Shoulder pivot of a toy robot: it joins the arm's cap to the torso and lets it swing by hand.
- Datum: the shoulder's seat plane on the swing axis, outward positive.
- Torso, ABS, in two halves that close on the pivot: an outer rib with a 14.25 mm bore, its inner face at -3.1; an inner rib from -7.85 to -5.85 with a 17.5 mm bore.
- A 14 x 2 mm rubber ring in that inner bore gives the friction.
- Stop faces in the torso, 9.8 to 11.6 mm from the axis, limit the swing to 195°, from 45° behind the hanging arm to 150° ahead of it. They meet a lug that stands 45° ahead of the hanging arm, in line with a corner of the cap's opening.
- Cap, ABS, also in halves: a floor from 0.4 to 2.3 with an 11.2 mm square opening.
- The arm turns beyond 4.8.
- Loads: 70 N along the axis, 0.45 N m against a stop, and 0.45 N m of bending when the arm is forced against its lift stop in the cap. Harder bending, from a pull at the fingertips, is not a case for this part.
- Dry, indoors; 200,000 a year.

Both neighbours close round the pivot in halves, so it can be one piece with shoulders at each end and needs no screw. Acetal slides dry on ABS, and moulding forms the whole shape with one slide.

An 11 mm square neck takes the cap's floor and turns with it. The 17 mm head behind it bears on about 90 mm², so 70 N gives 0.8 MPa. It ends at 4.4, clear of the arm. The bored neck has a section modulus of about 170 mm³, so 0.45 N m of bending gives under 3 MPa.

A 19 mm flange, 2.4 mm thick, runs between the torso's ribs. Its lug reaches a radius of 11.3 mm. At a stop, 0.45 N m over about 10 mm is 45 N on some 1.5 x 2.4 mm, or 12 MPa.

Inside the flange lies a 14.3 mm seat for the ring, which the 17.5 mm bore squeezes from 2 to 1.6 mm. A 15.3 mm collar keeps the ring on during assembly. An 8 mm bore cores the piece.

The part in CadQuery (millimetres):

```python
"""Swivel peg."""

import math
import cadquery as cq

DRAFT = math.tan(math.radians(0.7))  # bosses, ribs and holes
D, BORE, SQUARE, HEAD_D, FLANGE_D, LUG_R, CORD = 14, 8, 11, 17, 19, 11.3, 2
FLANGE, NECK, END = (-5.6, -3.2), (0.3, 2.5), 4.4
LUG_W = 6
RING_STRETCH, RING_ROOM, COLLAR = 0.3, 0.4, (1.3, 1.7)  # a swivel's ring lies between flange and collar (so much wider than the peg, so long), and a saddle in each torso half closes on it
ROOT_R = 0.4


def swivel_bore(past=1):
    """The bore, which widens by its draft toward the peg's inner end."""
    top, bottom = END + 1, stub - past
    return (
        cq.Workplane("XZ")
        .polyline([(0, bottom), (BORE / 2 - DRAFT * bottom, bottom), (BORE / 2 - DRAFT * top, top), (0, top)])
        .close()
        .revolve(360, (0, 0, 0), (0, 1, 0))
    )


stub = FLANGE[0] - CORD - RING_ROOM - COLLAR[1]  # the peg's inner end
seat_d, collar_d = D + RING_STRETCH, D + COLLAR[0]
steps = [
    (collar_d, stub), (collar_d, stub + COLLAR[1]),
    (seat_d, stub + COLLAR[1]), (seat_d, FLANGE[0]),
    (FLANGE_D, FLANGE[0]), (FLANGE_D, FLANGE[1]),
    (D, FLANGE[1]), (D, NECK[1]),
    (HEAD_D, NECK[1]), (HEAD_D, END),
]
piece = (
    cq.Workplane("XZ")
    .polyline([(0, stub), *((d / 2, z) for d, z in steps), (0, END)])
    .close()
    .revolve(360, (0, 0, 0), (0, 1, 0))
    .faces("<Z or >Z")
    .edges()
    .chamfer(0.4)
)

flange_h = FLANGE[1] - FLANGE[0]
lug = (
    cq.Workplane("XY", origin=(0, 0, FLANGE[0]))
    .circle(LUG_R)
    .extrude(flange_h)
    .intersect(
        cq.Workplane("XY", origin=(0, 0, FLANGE[0]))
        .box(LUG_R + 1, LUG_W, flange_h, centered=(False, True, False))
    )
)
piece = piece.union(lug)

# the square neck, which the cap closes on; one corner points along the lug
flat = (
    cq.Workplane("XY")
    .box(SQUARE, 2 * D, NECK[1] - NECK[0])
    .edges("|Y")
    .fillet(ROOT_R)
    .translate((SQUARE, 0, sum(NECK) / 2))
)
for turn in range(45, 360, 90):
    piece = piece.cut(flat.rotate((0, 0, 0), (0, 0, 1), turn))

result = piece.cut(swivel_bore())
```
